Each corner of a small indoor drone needs a guard that also holds the motor and joins two frame plates. Datum: the motor's axis, with z = 0 on the lower plate and 0 degrees pointing away from the frame's centre. Sizes in mm.

- The upper plate lies at z = 19.5. Both plates have M2 holes at radius 29.7, at ±115.5 and ±160 degrees. The upper one needs support at all four. Inside radius 28.8 both plates are cut away, save for ears of radius 2.3 round these holes.
- A grille below is screwed on at radius 29.7, at 0 and ±115.5 degrees.
- The motor hangs from its base, up to 18 across: four M2 holes on a 9 circle and a 4.4 centre relief. With its propeller it reaches 16 down and must stay above z = 0.
- Propeller 50.8, at least 1.5 clear at the tips.
- Motor leads leave toward 180 degrees.
- Stay within radius 32.
- Loads: 1.5 N of lift; 7.5 N down on an inner support in a crash; frequent wall hits.
- One shape for all four corners, 12,000 a year, as light as possible.

Frequent hits and 12,000 a year point to injection-moulded polycarbonate. I make the guard symmetrical about the 0 degree line, so one mould fits every corner.

The wall starts at 1.1 mm, and its bore tapers from 27.6 mm radius. The rim closes to 27.15 mm, which leaves 1.75 mm at the tips. The motor seat is 2.3 mm thick with its underside at z = 17.8, so 16 mm of motor and propeller fits. Eight ribs, 3.2 mm deep, tie it to the rim. They are flush with the seat out to a diameter of 18 mm, so the widest base lies flat.

Bosses of 4 mm stand outside the wall: five below, four above. The rim stays 0.1 mm lower, so the plate bears on the bosses.

Foot and rim overhang the wall, which needs side slides in the mould. The same slides form the windows that save mass. Straight faces along the draw would drag in the mould, and polycarbonate needs at least 0.5 degrees there, so I give the ribs, seat, motor holes and windows 0.6 degrees. A rib has its full width level with the seat's underside, and is 0.03 mm narrower on each side at its top by the seat. The motor holes are 2.2 mm wide at the motor and open upward. The windows narrow inward, by at most 0.2 mm a side. The rim's bore, the webs by the seat, the bridge and the bosses' flanks are still straight, and need at least 0.5 degrees too before the mould is cut. On the inner side, a small bridge and a window guide the leads.

The part in FreeCAD (millimetres):

```python
"""Cage."""

import FreeCAD as App
import Part
from FreeCAD import Vector
import math


def polar(radius, angle, z=0):
    return Vector(radius * math.cos(math.radians(angle)), radius * math.sin(math.radians(angle)), z)


DRAFT = 0.6  # of the ribs, chevrons, seat, windows, motor holes and pilot holes
LEAN = math.tan(math.radians(DRAFT))
CLEAR, PILOT = 2.2, 1.6  # M2 clearance, and pilot for a formed thread
BOSS_D = 4
CAGE_H = 19.5
BORE_R, BORE_DRAFT, WALL_R = 27.6, 1, 28.7
FOOT_IN, FOOT_OUT, FOOT_LAND, FLARE_IN_H, FLARE_OUT_H = 28.8, 30, 0.8, 2.4, 2.8
RIM_IN, RIM_OUT, RIM_H, RIM_ROUND, RIM_BEVEL = 27.15, 29.8, 3, 0.6, 1.3  # the rim is a flared inlet lip
RIM_TOP = CAGE_H - 0.1  # the top plate bears on the bosses only
RIM_KNEE, RIM_SLOPE, RIM_BEND = -6.5, 8, 45
RIM_WAIST = 1.5  # below the rim's top
BOSS_R, BOSS_H, BOSS_ROOT_R = 29.7, 4.3, 28.3
LUG_ANGLE, SPARE_ANGLE = 115.5, 160  # the screwed pair of bosses and the spare pair
SEAT_D, SEAT_Z, SEAT_T, BORDER_D, BORDER_H = 15.8, 17.8, 2.3, 13.4, 0.8  # the motor bears on its flat underside
SEAT_TOP, BORDER_ROUND = SEAT_Z + SEAT_T + BORDER_H, 0.3
MOTOR_PCD, MOTOR_RELIEF = 9, 4.4  # four M2 on a 9 mm circle: motors 1103 to 1204
MOTOR_ROOM_D, MOTOR_RUN_OUT = 18, 30  # the ribs are flush with the seat this far, and run out at this angle
RIB_W, OUTER_RIB_W, RIB_H, RIB_ROUND = 1.4, 1.6, 3.2, 0.45
RIB_ROOT, RIB_TIP = (7.1, 1.45), (28, 3.85)
RIB_ARCH, RIB_SINK, RIB_DROP = 0.12, 0.2, 0.6  # rise of the arch for each mm that a rib falls; its ends lie below seat and rim
WEB_END, WEB_NOTCH, WEB_Z, WEB_T = 10.1, 1.3, 17.9, 1.5
CHEVRONS, CHEVRON_W, CHEVRON_SWEEP = (14.4, 20.6), 1.9, 1.1
BRIDGE_X, BRIDGE_W, BRIDGE_Z, BRIDGE_T = -20, 2.6, 16.7, 1.1  # carries the motor leads
VENT_D = 1.2
SEAM_ANGLE, SEAM_W, SEAM_H = 62, 0.4, 0.1  # the mould's slides meet here and at the screwed bosses
LUG_BLEND = 2  # of the outer boss into the foot
LEAF_WINDOW = [(9.3, 4.9, 0.4), (22.6, 4.9, 4.5), (24.1, 11.2, 0.4), (11, 10.3, 4)]
LEAF_VENTS = ((6.8, 4.6), (0.95, 2), 4)
TRIANGLE_WINDOW = [(3.7, 4.2, 0.8), (13.2, 10.8, 0.6), (2.2, 14.1, 0.6)]
TRAPEZOID_WINDOW = [(-9, 5, 0.8), (-3.7, 5, 0.8), (-1.8, 14.6, 0.8), (-11.2, 14.9, 0.8)]
SIDE_VENTS = ((0, 4), (0, 2.3), 5)
BAY_WINDOW = [(4.4, 5.5, 0.4), (24.2, 5.5, 3.8), (24.2, 14.9, 3.8), (8.9, 14.9, 2.5)]
BAY_VENTS = ((1.9, 4.9), (1, 2.1), 6)
LEAD_WINDOW = [(-1.6, 11, 0.6), (1.6, 11, 0.6), (2.8, 14.9, 0.6), (-2.8, 14.9, 0.6)]

ORIGIN, UP = Vector(0, 0, 0), Vector(0, 0, 1)
XY = App.Rotation()
XZ = App.Rotation(Vector(1, 0, 0), 90)  # normal -y
YZ = App.Rotation(Vector(1, 1, 1), 120)  # normal +x


def symmetric(half):
    """Closes half an outline with its mirror image about the x axis."""
    return half + [(x, -y, *radius) for x, y, *radius in reversed(half) if y]


def outline(corners, plane=XY, offset=0, inset=0):
    """A polygon whose corners (x, y, radius) are rounded. An inset needs them counterclockwise."""
    points = [Vector(corner[0], corner[1], offset) for corner in corners]
    pieces = []
    for i, corner in enumerate(corners):
        before = (points[i] - points[i - 1]).normalize()
        after = (points[(i + 1) % len(points)] - points[i]).normalize()
        point = points[i] + UP.cross(before + after) * (inset / (1 + before.dot(after)))
        if len(corner) > 2:
            radius = corner[2] - inset
            half_turn = before.getAngle(after) / 2
            trim = radius * math.tan(half_turn)
            middle = point + (after - before).normalize() * (radius / math.cos(half_turn) - radius)
            piece = [point - before * trim, middle, point + after * trim]
        else:
            piece = [point]
        pieces.append([plane.multVec(p) for p in piece])
    edges = []
    for i, piece in enumerate(pieces):
        edges.append(Part.LineSegment(pieces[i - 1][-1], piece[0]).toShape())
        if len(piece) > 1:
            edges.append(Part.Arc(*piece).toShape())
    return Part.Wire(edges)


def prism(corners, z, height):
    return Part.Face(outline(corners, XY, z)).extrude(Vector(0, 0, height))


def drafted(corners, plane, offset, inset):
    """A prism from the offset plane back to the plane itself, where it is smaller by the inset."""
    return Part.makeLoft([outline(corners, plane, offset), outline(corners, plane, 0, inset)], True, True)


def rim_height(x):
    return RIM_TOP - max(x - RIM_KNEE, 0) * math.tan(math.radians(RIM_SLOPE))


def under_rim(drop, reach=35):
    """All that lies more than drop below the top of the cage's rim, which falls toward the outside."""
    side = outline([(-reach, -reach), (reach, -reach), (reach, rim_height(reach) - drop),
                    (RIM_KNEE, RIM_TOP - drop, RIM_BEND), (-reach, RIM_TOP - drop)], XZ, reach)
    return Part.Face(side).extrude(Vector(0, 2 * reach, 0))


def bore_line():
    """The inside of the cage's wall, from its flared mouth up."""
    return [(FOOT_IN, 0), (BORE_R, FLARE_IN_H),
            (BORE_R - (CAGE_H - FLARE_IN_H) * math.tan(math.radians(BORE_DRAFT)), CAGE_H)]


def wall_openings(plane, offset, windows, vents, paired):
    (x, z), (step_x, step_z), count = vents
    narrowing = FOOT_OUT * LEAN
    openings = [drafted(window, plane, offset, narrowing) for window in windows]
    for k in range(count):
        mouth = plane.multVec(Vector(x + k * step_x, z + k * step_z, offset))
        openings.append(Part.makeCone(VENT_D / 2, VENT_D / 2 - narrowing, FOOT_OUT, mouth, plane.multVec(Vector(0, 0, -offset))))
    if paired:
        openings += [opening.mirror(ORIGIN, plane.multVec(Vector(1, 0, 0))) for opening in openings]
    return openings


def cage_wall():
    profile = bore_line()[::-1] + [(FOOT_OUT, 0), (FOOT_OUT, FOOT_LAND), (WALL_R, FLARE_OUT_H), (WALL_R, CAGE_H)]
    wall = Part.Face(outline(profile, XZ)).revolve(ORIGIN, UP, 360)
    seam = prism(symmetric([(WALL_R + SEAM_H, 0), (WALL_R - SEAM_H, SEAM_W)]), FOOT_LAND, CAGE_H)
    wall = wall.fuse([seam.rotated(ORIGIN, UP, angle) for angle in (SEAM_ANGLE, -SEAM_ANGLE, LUG_ANGLE, -LUG_ANGLE)])
    wall = wall.common(under_rim(RIM_WAIST))
    # Each group of windows is square to one of the mould's four slides, and narrows inward
    openings = wall_openings(YZ, FOOT_OUT, [LEAF_WINDOW], LEAF_VENTS, True)
    openings += wall_openings(YZ, -FOOT_OUT, [BAY_WINDOW], BAY_VENTS, True)
    openings.append(drafted(LEAD_WINDOW, YZ, -FOOT_OUT, FOOT_OUT * LEAN))
    for side in (1, -1):
        openings += wall_openings(XZ, side * FOOT_OUT, [TRIANGLE_WINDOW, TRAPEZOID_WINDOW], SIDE_VENTS, False)
    return wall.cut(openings)


def cage_rim():
    def run(part, radius, drop):
        """The edges that go round the rim at that radius and that depth below its top."""
        middles = [(edge, edge.valueAt((edge.FirstParameter + edge.LastParameter) / 2)) for edge in part.Edges]
        return [edge for edge, p in middles if abs(math.hypot(p.x, p.y) - radius) < 0.3 and abs(rim_height(p.x) - drop - p.z) < 0.3]

    rim = Part.makeCylinder(RIM_OUT, CAGE_H).cut(Part.makeCylinder(RIM_IN, CAGE_H))
    rim = rim.common(under_rim(0)).cut(under_rim(RIM_H))
    rim = rim.makeChamfer(RIM_BEVEL, run(rim, RIM_OUT, RIM_H))
    rim = rim.makeChamfer(RIM_BEVEL, run(rim, RIM_IN, 0))
    return rim.makeFillet(RIM_ROUND, run(rim, RIM_OUT, 0))


def arched(length, tip_z, inset=0.0):
    """A rib's side view, from the motor seat down to the rim."""
    root_z = SEAT_TOP - RIB_SINK
    crest = (root_z + tip_z) / 2 + RIB_ARCH * (root_z - tip_z)
    top = [Vector(0, 0, root_z - inset), Vector(length / 2, 0, crest - inset), Vector(length, 0, tip_z - inset)]
    bottom = [p - Vector(0, 0, RIB_H - 2 * inset) for p in top]
    return Part.Face(Part.Wire([
        Part.Arc(*top).toShape(),
        Part.LineSegment(top[2], bottom[2]).toShape(),
        Part.Arc(*reversed(bottom)).toShape(),
        Part.LineSegment(bottom[0], top[0]).toShape(),
    ]))


def cage_rib(arm_angle, side, width):
    turn = App.Rotation(UP, arm_angle)
    root, tip = (turn.multVec(Vector(x, side * y, 0)) for x, y in (RIB_ROOT, RIB_TIP))
    along = tip - root
    profile = arched(along.Length, rim_height(tip.x) - RIB_DROP)
    # The flanks lean in toward the top, and are the full width apart at the height of the seat's underside
    low, high = width / 2 + SEAT_Z * LEAN, width / 2 - SEAT_Z * LEAN
    flanks = outline([(-low, 0), (low, 0), (high, 2 * SEAT_Z), (-high, 2 * SEAT_Z)], YZ, -RIM_OUT)
    rib = profile.translated(Vector(0, -width, 0)).extrude(Vector(0, 2 * width, 0))
    rib = rib.common(Part.Face(flanks).extrude(Vector(2 * RIM_OUT, 0, 0)))
    arcs = [edge for edge in rib.Edges if not isinstance(edge.Curve, Part.Line)]
    rib = rib.makeFillet(RIB_ROUND, sorted(arcs, key=lambda edge: edge.CenterOfMass.z)[-2:])
    return rib.rotated(ORIGIN, UP, math.degrees(math.atan2(along.y, along.x))).translated(root)


def rib_offset(x):
    return RIB_ROOT[1] + (x - RIB_ROOT[0]) * (RIB_TIP[1] - RIB_ROOT[1]) / (RIB_TIP[0] - RIB_ROOT[0])


def between_ribs(x0, x1):
    return symmetric([(x1, rib_offset(x1)), (x0, rib_offset(x0))])


def cage_chevrons():
    side = arched(RIB_TIP[0] - RIB_ROOT[0], rim_height(RIB_TIP[0]) - RIB_DROP, RIB_ROUND + 0.05)
    side = side.translated(Vector(RIB_ROOT[0], RIB_TIP[1], 0)).extrude(Vector(0, -2 * RIB_TIP[1], 0))
    chevrons = []
    for x in CHEVRONS:
        y = rib_offset(x + CHEVRON_W)
        end = x + CHEVRON_SWEEP * y
        plan = symmetric([(x + CHEVRON_W, 0), (end + CHEVRON_W, y), (end, y), (x, 0)])
        chevrons.append(drafted(plan, XY, SEAT_TOP, -SEAT_TOP * LEAN).common(side))
    return chevrons


def screw_boss(angle, flank, z):
    """A screw boss outside the wall, with straight flanks that run in the direction flank."""
    r = BOSS_D / 2
    centre = polar(BOSS_R, angle, z)
    corners = [Vector(0, r, 0), Vector(-BOSS_D, r, 0), Vector(-BOSS_D, -r, 0), Vector(0, -r, 0)]
    plan = Part.Wire([Part.Arc(corners[3], Vector(r, 0, 0), corners[0]).toShape()] + Part.makePolygon(corners).Edges)
    boss = Part.Face(plan).extrude(Vector(0, 0, BOSS_H)).rotated(ORIGIN, UP, flank).translated(centre)
    # Inside the wall only the round of the boss remains
    inside = Part.makeCylinder(BOSS_ROOT_R, BOSS_H, Vector(0, 0, z)).cut(Part.makeCylinder(r, BOSS_H, centre))
    return boss.cut(inside)


def lug_blend(ring_r, lug_d):
    """The plan of the outer boss, blended into the foot."""
    def flip(p):
        return Vector(p.x, -p.y, 0)

    lug, lug_r = Vector(BOSS_R, 0, 0), lug_d / 2
    x = ((ring_r + LUG_BLEND) ** 2 + BOSS_R ** 2 - (lug_r + LUG_BLEND) ** 2) / (2 * BOSS_R)
    centre = Vector(x, math.sqrt((ring_r + LUG_BLEND) ** 2 - x ** 2), 0)
    ring_end = centre * (ring_r / (ring_r + LUG_BLEND))
    lug_end = lug + (centre - lug) * (lug_r / (lug_r + LUG_BLEND))
    middle = centre + (ring_end + lug_end - centre * 2).normalize() * LUG_BLEND
    return Part.Face(Part.Wire([
        Part.Arc(ring_end, middle, lug_end).toShape(),
        Part.Arc(lug_end, Vector(BOSS_R + lug_r, 0, 0), flip(lug_end)).toShape(),
        Part.Arc(flip(lug_end), flip(middle), flip(ring_end)).toShape(),
        Part.Arc(flip(ring_end), Vector(ring_r, 0, 0), ring_end).toShape(),
    ]))


UPPER_BOSSES = [(LUG_ANGLE, LUG_ANGLE), (-LUG_ANGLE, -LUG_ANGLE), (SPARE_ANGLE, 180), (-SPARE_ANGLE, 180)]
LOWER_BOSSES = [(0, 0), *UPPER_BOSSES]


def boss_pilots(bosses, z, way):
    """The bosses' pilot holes, which narrow from their mouths at height z."""
    mouth_r = PILOT / 2 + 0.05
    return [Part.makeCone(mouth_r, mouth_r - BOSS_H * LEAN, BOSS_H, polar(BOSS_R, angle, z), Vector(0, 0, way))
            for angle, _ in bosses]


solids = [cage_rim()]
# Motor seat with its raised border
seat = outline([(0, SEAT_Z), (SEAT_D / 2, SEAT_Z), (SEAT_D / 2 - (SEAT_TOP - SEAT_Z) * LEAN, SEAT_TOP, BORDER_ROUND),
                (BORDER_D / 2 + BORDER_H * LEAN, SEAT_TOP, BORDER_ROUND),
                (BORDER_D / 2, SEAT_Z + SEAT_T, BORDER_ROUND), (0, SEAT_Z + SEAT_T)], XZ)
solids.append(Part.Face(seat).revolve(ORIGIN, UP, 360))
# Four arms of two ribs each, webbed at the seat
web = prism(between_ribs(RIB_ROOT[0], WEB_END + WEB_NOTCH), WEB_Z, WEB_T)
web = web.cut(Part.makeCylinder(WEB_NOTCH, WEB_T, Vector(WEB_END + WEB_NOTCH, 0, WEB_Z)))
for arm in range(0, 360, 90):
    for side in (1, -1):
        solids.append(cage_rib(arm, side, RIB_W if arm else OUTER_RIB_W))
    solids.append(web.rotated(ORIGIN, UP, arm))
solids += cage_chevrons()
bridge = prism(between_ribs(-BRIDGE_X - BRIDGE_W / 2, -BRIDGE_X + BRIDGE_W / 2), BRIDGE_Z, BRIDGE_T)
solids.append(bridge.rotated(ORIGIN, UP, 180))
# The ribs' roots stay out of the motor's room
cuts = [Part.makeCone(MOTOR_ROOM_D / 2 + RIB_H / math.tan(math.radians(MOTOR_RUN_OUT)), MOTOR_ROOM_D / 2, RIB_H,
                      Vector(0, 0, SEAT_Z - RIB_H))]
seat_h = SEAT_TOP - SEAT_Z
cuts.append(Part.makeCone(MOTOR_RELIEF / 2, MOTOR_RELIEF / 2 + seat_h * LEAN, seat_h, Vector(0, 0, SEAT_Z)))
for angle in range(45, 360, 90):
    cuts.append(Part.makeCone(CLEAR / 2, CLEAR / 2 + seat_h * LEAN, seat_h, polar(MOTOR_PCD / 2, angle, SEAT_Z)))
# Screw bosses
solids.append(lug_blend(FOOT_OUT, BOSS_D).extrude(Vector(0, 0, FOOT_LAND)))
for bosses, z, way in ((LOWER_BOSSES, 0, 1), (UPPER_BOSSES, CAGE_H, -1)):
    for angle, flank in bosses:
        solids.append(screw_boss(angle, flank, min(z, z + way * BOSS_H)))
    cuts += boss_pilots(bosses, z, way)

cage = cage_wall().multiFuse(solids)
result = cage.cut(cuts).removeSplitter()
Part.show(result)
```
